An electronics case, 250 mm square and at most 4 kg with its contents, must stand clear of a robot's open deck so that rain and air pass beneath it. Two equal supports carry it, one near each side.

- Gap between deck plate and case: at least 25 mm.
- Measured from the support's middle, M4 screws come up through the plate at 95 mm to the front and 95 mm to the back. They pass through the support and into threads in the case's floor.
- Screw ends stand 3 mm above the plate. The nearest has a nut whose edge is 19 mm from the support's centreline.
- Neither end may project beyond the case.
- Jolts of 3 g; rain and mud splashes.
- Yearly need: 60.

The load is small: 4 kg at 3 g is about 118 N on two supports. Height, room and clamping decide the shape instead.

A 30 mm square tube gives the gap without any machining and has flat faces for plate and case. Its edge is 15 mm from the centreline, so it clears the nearest nut by 4 mm. I use 6063-T6 with 2 mm walls, sawn to 240 mm, so each end stays 5 mm inside the case. It is anodised against the wet.

Tightening a screw through an empty tube would dish its walls and the joint would loosen. At each screw the lower wall is opened to 10.2 mm, so that a 10 mm sleeve can slip in and stand on the upper wall, which has a 4.5 mm hole. The sleeve then carries the clamping force. The open ends let water run out.

The model, in build123d:

```python
"""Case riser. From the middle of the tube, z runs along it to the back and y points up."""

from build123d import *

SIDES = (-1, 1)  # front, back
BASE = (Align.CENTER, Align.CENTER, Align.MIN)
CLEAR = {3: 3.4, 4: 4.5, 5: 5.5, 6: 6.6, 8: 9, 10: 11}  # clearance holes, ISO 273 medium
WALL = 2
TUBE_R = 2
SLEEVE_D = 10
SLEEVE_PLAY = 0.2
RISER, RISER_L, CASE_BOLTS = 30, 240, (204, 190)


def up_through(size, z, d, depth=WALL):
    return ((0, -size / 2, z), (0, 1, 0), d, depth)


def sleeved(holes, d=SLEEVE_D):
    """The near wall is opened for a sleeve, which stands on the far wall."""
    return holes + [(mouth, way, d + SLEEVE_PLAY, WALL) for mouth, way, _, _ in holes]


RISER_HOLES = sleeved([up_through(RISER, s * CASE_BOLTS[1] / 2, CLEAR[4], RISER) for s in SIDES])


def drill(holes):
    for mouth, way, d, depth in holes:
        with Locations(Plane(Vector(mouth) - Vector(way), z_dir=way)):
            Cylinder(d / 2, depth + 1, align=BASE, mode=Mode.SUBTRACT)


w = RISER
h = RISER
z0 = -RISER_L / 2
z1 = RISER_L / 2
holes = RISER_HOLES
wall = WALL
outline = None

with BuildPart() as part:
    with BuildSketch(Plane.XY.offset(z0)):
        Polygon(*outline, align=None) if outline else RectangleRounded(w, h, TUBE_R)
        Rectangle(w - 2 * wall, h - 2 * wall, mode=Mode.SUBTRACT)
    extrude(amount=z1 - z0)
    drill(holes)

result = part.part
```
